At each end of a small quadcopter's body, two 8 mm thick struts run in from left and right under the floor plate. This piece closes the joint from below. One M3 countersunk screw per strut passes up through it, the strut and the floor into a standoff; the screws are 32 mm apart, and the strut ends are 10.4 mm wide there.

Rotor thrust lifts the struts' far ends and pulls each screw with up to 150 N. The aircraft lands on gravel with the struts' underside only 6 mm up, so the piece may take 3 mm at most and no screw head may stand out. Aerials and battery leads are close by, so it must not conduct. Yearly need: 2,000.

The job is to spread two screw heads over two strut ends in very little height. I rout it from 2 mm phenolic laminate, which insulates and leaves 4 mm to the ground.

Two millimetres is about the least that sinks the screws: the 90 degree cone from 6.8 to 3.4 mm is 1.7 mm deep, so 0.3 mm of plain hole remains. The cone's projected area is 27 mm², so a 150 N pull presses on it with under 6 MPa.

The outline is a plain slot shape, 42.4 x 10.4 mm, as wide as the strut ends, so nothing stands out beside them to catch on grass. Beside each countersink 1.8 mm of laminate is left at the surface. Running it across as one piece also ties the left and right struts together. It is symmetrical, so front and rear take the same piece.

CAD program (CadQuery, mm):

```python
"""End brace, drawn upside down: the countersinks open upward here, and toward the ground on the aircraft."""

import cadquery as cq

MOTOR_Y = 91.5
END_POST = (16, MOTOR_Y)
BRACE_T = 2
M3_FREE = 3.4
SINK_D = 6.8  # takes an ISO 10642 M3 head
ROOT_R = 5.2


def two(x, y):
    return [(x, y), (-x, y)]


brace = (
    cq.Workplane("XY")
    .slot2D(2 * END_POST[0] + 2 * ROOT_R, 2 * ROOT_R)
    .extrude(BRACE_T)
    .faces(">Z")
    .workplane(origin=(0, 0, BRACE_T))
    .pushPoints(two(END_POST[0], 0))
    .cskHole(M3_FREE, SINK_D, 90)
)

result = brace
```
